Inside a robot's arm, this support holds up the front ends of the plastic cowl and of the steel panel set in its top, and it stays on the arm when both are taken off. The datum is the point midway between two M4 threads, 18 mm apart across the arm, on a flat aluminium plate; cowl and panel rest on one plane, 60.9 mm above that point and falling forward by 14.5°, with M3 screws from above 17 mm to each side at 7 mm behind it for the panel, and 19 mm to each side at 3.9 mm ahead for the cowl. A housing stands on the plate from 14.5 mm ahead, a motor from 38 mm behind, the panel bears part of a 1 kg cable conduit, and 1,000 are made yearly.

Foot and top lie one above the other, with a housing close in front, so the natural shape is a C: a foot, an upright behind, and a top that comes forward again at the 14.5° slope. That is one strip of S235 with two bends, laser-cut and zinc plated, with no tool to pay for.

It is 48 mm wide, to carry the cowl's screws 19 mm from the middle. At 3 mm it is stiff enough for a share of a 1 kg conduit, and an M3 thread in it is as long as its diameter, so no nuts are needed where no hand could hold them. The bends have a 3 mm inside radius. The panel's two threads begin 2.1 mm from the upper bend, where bending would pull a laser-cut hole out of round, so these two are drilled and tapped after bending. The foot ends 1.5 mm short of the housing.

The top covers the foot's own two screws. Two 9 mm holes above them let the M4 heads, 7 mm across, and their key pass straight down. The holes are square to the slope, which in 3 mm sheet leaves 9 × cos 14.5° − 3 × sin 14.5° = 7.96 mm straight down. Holes of 8 mm would leave 6.99 mm, in which a head jams unless it is tipped.

The model, in FreeCAD:

```python
"""Front bracket. Stays on the arm, and takes the front screws of cowl and user panel.

X points ahead and Z up. The datum, midway between the plate's two M4 threads, is at X 128.5, Y 0, Z 318.
"""

import math
import FreeCAD as App
import Part
from FreeCAD import Vector

CLEAR = {3: 3.4, 4: 4.5, 5: 5.5, 8: 9, 10: 10.5}
UP = Vector(0, 0, 1)
COWL_WALL = 2.5
DECK, DECK_BEND, DECK_SLOPE = 407, 30, 14.5
DECK_SCREWS = (133, 19)
WALL_TOP = 308
SUPPORT_T = 10
SHEET_T = 3
PANEL_T = 2
PANEL_W = 48
PANEL_SCREWS = (122, 17)
FRONT_X, FRONT_TOE, FRONT_TIP = 112, 141.5, 139  # the bracket under the panel's front end


def sin(a):
    return math.sin(math.radians(a))


def cos(a):
    return math.cos(math.radians(a))


def tan(a):
    return math.tan(math.radians(a))


def deck_z(x):
    return DECK - max(x - DECK_BEND, 0) * tan(DECK_SLOPE)


SUPPORT_TOP = WALL_TOP + SUPPORT_T
BLOCK_TOP = DECK - COWL_WALL
PANEL_TOP = BLOCK_TOP + PANEL_T
LEG_SPOTS = [(FRONT_TOE - 13, y) for y in (9, -9)]


def outline(points, radii):
    """A polygon with rounded corners, as a face."""
    ends = []
    for k, r in enumerate(radii):
        a, p, b = points[k - 1], points[k], points[(k + 1) % len(points)]
        if not r:
            ends.append((p, None, p))
            continue
        u, v = (a - p).normalize(), (b - p).normalize()
        half = u.getAngle(v) / 2
        reach = r / math.tan(half)
        ends.append((p + u * reach, p + (u + v).normalize() * (r / math.sin(half) - r), p + v * reach))
    edges = []
    for k, (a, mid, b) in enumerate(ends):
        if mid is not None:
            edges.append(Part.Arc(a, mid, b).toShape())
        edges.append(Part.LineSegment(b, ends[(k + 1) % len(ends)][0]).toShape())
    return Part.Face(Part.Wire(edges))


def drill(shape, spots, way, d, depth):
    tools = [Part.makeCylinder(d / 2, depth + 1, p - way * 0.5, way) for p in spots]
    return shape.cut(tools)


DECK_WAY = Vector(-sin(DECK_SLOPE), 0, -cos(DECK_SLOPE))
DECK_SPOTS = [Vector(DECK_SCREWS[0], i * DECK_SCREWS[1], deck_z(DECK_SCREWS[0])) for i in (1, -1)]


def bent(path, t, y0, y1):
    """A strip t thick along a middle line of (x, z), with an inside radius of t at each bend."""
    ends = [Vector(x, y0, z) for x, z in path]
    ways = [(b - a).normalize() for a, b in zip(ends, ends[1:])]
    pairs = list(zip([ways[0], *ways], [*ways, ways[-1]]))
    sides, radii = [], []
    for i in (-1, 1):
        side, bends = [], []
        for p, (u, v) in zip(ends, pairs):
            side.append(p + Vector(-u.z - v.z, 0, u.x + v.x) * (i * t / 2 / (1 + u.dot(v))))
            turn = u.x * v.z - u.z * v.x
            bends.append(0 if abs(turn) < 1e-6 else t if i * turn > 0 else 2 * t)
        sides.append(side)
        radii.append(bends)
    face = outline(sides[0] + sides[1][::-1], radii[0] + radii[1][::-1])
    return face.extrude(Vector(0, y1 - y0, 0))


def under_deck(x, down):
    """The height at x of what lies so far under the deck's slope."""
    return deck_z(x) - down / cos(DECK_SLOPE)


def on_panel(x, y):
    """A place on the user panel's slope."""
    return Vector(x, y, under_deck(x, DECK - PANEL_TOP))


def sunk(spots, down):
    return [p + DECK_WAY * down for p in spots]


NOSE_SPOTS = [on_panel(PANEL_SCREWS[0], i * PANEL_SCREWS[1]) for i in (1, -1)]
FRONT_DOWN = COWL_WALL + SHEET_T / 2
FRONT_PATH = [
    (FRONT_TOE, SUPPORT_TOP + SHEET_T / 2),
    (FRONT_X, SUPPORT_TOP + SHEET_T / 2),
    (FRONT_X, under_deck(FRONT_X, FRONT_DOWN)),
    (FRONT_TIP, under_deck(FRONT_TIP, FRONT_DOWN)),
]

bracket = bent(FRONT_PATH, SHEET_T, -PANEL_W / 2, PANEL_W / 2)

# foot screws
bracket = drill(bracket, [Vector(x, y, SUPPORT_TOP) for x, y in LEG_SPOTS], UP, CLEAR[4], SHEET_T)

# driver's way in
way_in = [Vector(x + 0.4, y, under_deck(x + 0.4, COWL_WALL)) for x, y in LEG_SPOTS]
bracket = drill(bracket, way_in, DECK_WAY, 9, SHEET_T)  # leaves an M4 head 7.96 mm straight down

# panel and cowl screws
bracket = drill(bracket, sunk(NOSE_SPOTS, PANEL_T) + sunk(DECK_SPOTS, COWL_WALL), DECK_WAY, 3, SHEET_T)

result = bracket
Part.show(result)
```
